- Job: carries the drive battery of a small delivery vehicle, low between its axles.
- Datum: middle of the tray's underside; x across the vehicle, y to the rear.
- It rests on two frame bearers, 40 mm wide, centred at x = ±235. Upright posts at the bearers' ends leave 355 mm between them in y.
- Battery: 28 kg, 510 (x) × 280 (y) × 160 mm, centred at y = +22. It slides in from −x.
- Two M5 screws hold its near flange, at (−263, −106) and (−263, +150), and need threads from below.
- Two hooks for its far flange stand on the tray from x = 271 to 295, at y = −78 and +122.
- Load: three times the battery's weight, 824 N.
- Road spray and salt. 200 a year.

The tray has to bridge 430 mm between the bearers under 824 N, and still let the battery slide in from one end.

I laser-cut it from 1.5 mm S235 and fold a 40 mm lip along each long side. The ends stay open for the battery. As a flat sheet, the floor would see about 37 N m on a section modulus of 128 mm³, or 290 MPa, and would yield. With the lips the stress is about 26 MPa.

Over the lips the tray is 346 mm wide, which leaves 4.5 mm to the posts on each side. It is 620 mm long, so both hooks stand fully on it.

Two 6.35 mm holes take pressed-in M5 nuts, because 1.5 mm of sheet holds too little thread. They are drilled to size after laser cutting. Steel lets the tray be welded to the bearers and powder coated with them.

The model, in FreeCAD:

```python
"""Battery tray."""

import math

import FreeCAD as App
import Part
from FreeCAD import Vector

TRAY_T, TRAY_W, TRAY_LIP = 1.5, 346, 40
BATTERY_TRAY_L = 620
SIDES = (1, -1)
Z = Vector(0, 0, 1)


def rod(d, start, way, length):
    return Part.makeCylinder(d / 2, length, start, way)


def corners(a, b):
    return [(i * a, j * b) for i in SIDES for j in SIDES]


CLINCH = {5: (6.35, 8.7, 2), 6: (8.7, 11, 4)}


def tray(length, width, thickness, lips):
    """A tray whose floor lies on z = 0; lips are (turn about z, distance of the outer face, length, height)."""
    floor = Part.makeBox(length, width, thickness, Vector(-length / 2, -width / 2, 0))
    folds = []
    for turn, reach, run, height in lips:
        y = -run / 2
        bend = Vector(reach - 2 * thickness, y, 2 * thickness)
        slant = Vector(math.sqrt(0.5), 0, -math.sqrt(0.5))
        outer_start = Vector(reach - 2 * thickness, y, 0)
        outer_end = Vector(reach, y, 2 * thickness)
        outer_top = Vector(reach, y, height)
        inner_top = Vector(reach - thickness, y, height)
        inner_end = Vector(reach - thickness, y, 2 * thickness)
        inner_start = Vector(reach - 2 * thickness, y, thickness)
        profile = Part.Wire([
            Part.Arc(outer_start, bend + slant * (2 * thickness), outer_end).toShape(),
            Part.LineSegment(outer_end, outer_top).toShape(),
            Part.LineSegment(outer_top, inner_top).toShape(),
            Part.LineSegment(inner_top, inner_end).toShape(),
            Part.Arc(inner_end, bend + slant * thickness, inner_start).toShape(),
            Part.LineSegment(inner_start, outer_start).toShape(),
        ])
        fold = Part.Face(profile).extrude(Vector(0, run, 0))
        folds.append(fold.rotated(Vector(0, 0, 0), Z, turn))
    return floor.multiFuse(folds).removeSplitter()


BATTERY_TRAY_LIPS = [(turn, TRAY_W / 2, BATTERY_TRAY_L, TRAY_LIP) for turn in (90, 270)]
EAR = 16
UNITS = {  # mount, x, y, turn, (length, width, height), sockets, screws, fins
    "Battery": ("battery tray", 0, 22, 0, (510, 280, 160), 0, 2, 0),
    "Contactor box": ("power tray", -280, -118, 180, (150, 90, 80), 8, 4, 0),
    "Brake actuator": ("power tray", -78, -118, 180, (180, 90, 90), 6, 4, 0),
    "Fuse box": ("power tray", -320, 135, 0, (92, 70, 45), 5, 2, 0),
    "Motor controller": ("power tray", -95, 115, 0, (200, 105, 70), 7, 4, 9),
    "Converter": ("power tray", 124, 115, 0, (150, 100, 55), 2, 4, 7),
    "Backup battery": ("power tray", 318, 115, 0, (90, 70, 95), 1, 2, 0),
    "Main computer": ("shelf", -90, 50, 0, (300, 190, 75), 16, 4, 14),
    "Inertial unit": ("shelf", 170, 50, 0, (100, 80, 40), 3, 2, 0),
    "Backup computer": ("panel", -130, 1120, 0, (180, 120, 55), 3, 4, 9),
    "Network switch": ("panel", 130, 1120, 0, (170, 100, 35), 6, 2, 0),
    "Gateway": ("panel", 130, 1320, 0, (130, 90, 35), 2, 2, 0),
    "Recorder": ("panel", -130, 1320, 0, (110, 80, 30), 1, 2, 0),
    "Left antenna": ("sensor plate", 200, 40, 180, (64, 64, 26), 1, 2, 0),
    "Right antenna": ("sensor plate", -200, 40, 180, (64, 64, 26), 1, 2, 0),
    "Control case": ("power tray", 120, -118, 180, (136, 96, 32), 0, 4, 0),
}


def unit_screws(name):
    (length, width, _), screws = UNITS[name][4], UNITS[name][6]
    if name == "Battery":  # its far flange slides under two hooks
        return [(-(length + EAR) / 2, side * (width / 2 - 12)) for side in SIDES]
    return corners((length + EAR) / 2, width / 2 - 12) if screws == 4 else [(side * (length + EAR) / 2, 0) for side in SIDES]


def unit_spot(name):
    _, x, y, turn = UNITS[name][:4]
    return App.Placement(Vector(x, y, 0), App.Rotation(Z, turn))


def unit_holes(mount):
    """The holes (d, x, y) for the units' M5 screws: tapped in the sensor plate, for clinch nuts in the sheets."""
    d = 5 if mount == "sensor plate" else CLINCH[5][0]
    spots = [unit_spot(name).multVec(Vector(*at, 0)) for name in UNITS if UNITS[name][0] == mount for at in unit_screws(name)]
    return [(d, spot.x, spot.y) for spot in spots]


pan = tray(BATTERY_TRAY_L, TRAY_W - 4 * TRAY_T, TRAY_T, BATTERY_TRAY_LIPS)
pan = pan.cut([rod(d, Vector(x, y, 0), Z, TRAY_T) for d, x, y in unit_holes("battery tray")])

result = pan
Part.show(result)
```
